The battery door under a toy robot swings on this pin. Measured from the robot's middle plane, the door's knuckle reaches 15 mm to each side and has a 2.2 mm bore. The base has a knuckle on each side, from 15.2 to 31.2 mm, with a 1.98 mm bore right through. The pin goes in once, from the left, and must then stay put for the toy's life, also when a child pulls the open door with 90 N. A boot's sole moves just outside the left knuckle, about 3 mm above the pin's axis at its lowest. The toy is used indoors, and 100,000 pins are needed a year.

The pin must grip the base and let the door turn. A 2 mm shank does both: it is 0.02 mm over the base's bore and 0.2 mm under the door's. A knurl under the head adds grip in the left knuckle. At this volume I head it from C10C wire, which wastes almost nothing, and zinc plate it.

A head of 2.7 × 0.8 mm stops it at the left face and stays below the sole. The shank is 54 mm long, so it ends 22.8 mm beyond the middle and sits 7.6 mm deep in the right knuckle. Going on to the outer face would only add 8.4 mm of tight bore to press through.

Pulled at a corner, the door puts about 130 N on one section. On 3.1 mm² that is 42 MPa, which is little for this steel. A 0.3 mm chamfer leads the point into the bores.

The part in OpenSCAD (millimetres):

```openscad
// Hinge pin.
//
// z = 0 is the underside of the head, on the left knuckle's outer face, 31.2 mm from the robot's middle plane.
// The shank runs toward -z, which is the robot's right. The knurl, 2.4 mm long under the head, isn't drawn.

$fn = 96;

PIN_D = 2;
PIN_HEAD_D = 2.7;
PIN_HEAD = 0.8;
HINGE_PIN_LENGTH = 54;
PIN_POINT = 0.3;

module pin() {
    rotate_extrude()
        polygon([
            [0, -HINGE_PIN_LENGTH],
            [PIN_D / 2 - PIN_POINT, -HINGE_PIN_LENGTH],
            [PIN_D / 2, -HINGE_PIN_LENGTH + PIN_POINT],
            [PIN_D / 2, 0],
            [PIN_HEAD_D / 2, 0],
            [PIN_HEAD_D / 2, PIN_HEAD],
            [0, PIN_HEAD]
        ]);
}

pin();
```
